- Fills the gap between a linear guide's runner block and the side plate that holds it, so that a vertical ram runs without play or binding.
- The gap is nominally 3 mm. It differs from machine to machine and is measured at assembly, at each of four blocks per ram.
- The block's mounting face is 102 x 70 mm. Four M8 screws pass from the side plate into it, at 72 x 50 mm about its middle.
- The longer side lies along the ram.
- Side force on one block: up to 7 kN, when the ram is stopped while lowered.
- Oiled surroundings.
- 96 a year.

Machining both side plates and the ram closely enough to do without adjustment would cost more than grinding one small plate to the measured gap. So the shim is cut over-thick and ground on both faces, to about 3 mm, for its own place.

Its outline is that of the block's face, 102 x 70 mm, with 3 mm corners. Full contact keeps the block flat. Even 7 kN is only 1 MPa over the 6,880 mm² that remain round the holes. The stress asks for nothing special, and S235 is easily cut and ground.

Four 9 mm holes pass the M8 screws. They are plain clearance holes, because the screws and friction hold the block and the shim only sets the distance.

The blank is laser cut and tumbled before grinding. Grinding raises a fine burr of its own, so the outline and the holes are dressed with a stone afterwards, and no burr can lift the block. Oil protects it; paint would spoil the thickness.

The model, in CadQuery:

```python
"""Block shim."""

import cadquery as cq

CLEARANCE = {3: 3.4, 4: 4.5, 5: 5.5, 6: 6.6, 8: 9, 10: 11, 12: 13.5, 14: 15.5, 16: 17.5, 20: 22, 24: 25}
LIFT_GUIDE = dict(screw=8, block_w=70, block_l=138, holes=(72, 50))  # ISO 12090 size 35, long block
WIPER = 18
SHIM_T = 3

result = (
    cq.Workplane("XY")
    .box(LIFT_GUIDE["block_l"] - 2 * WIPER, LIFT_GUIDE["block_w"], SHIM_T, centered=(True, True, False))
    .edges("|Z")
    .fillet(3)
    .faces(">Z")
    .workplane(origin=(0, 0, SHIM_T))
    .rarray(*LIFT_GUIDE["holes"], 2, 2)
    .hole(CLEARANCE[LIFT_GUIDE["screw"]])
)
```
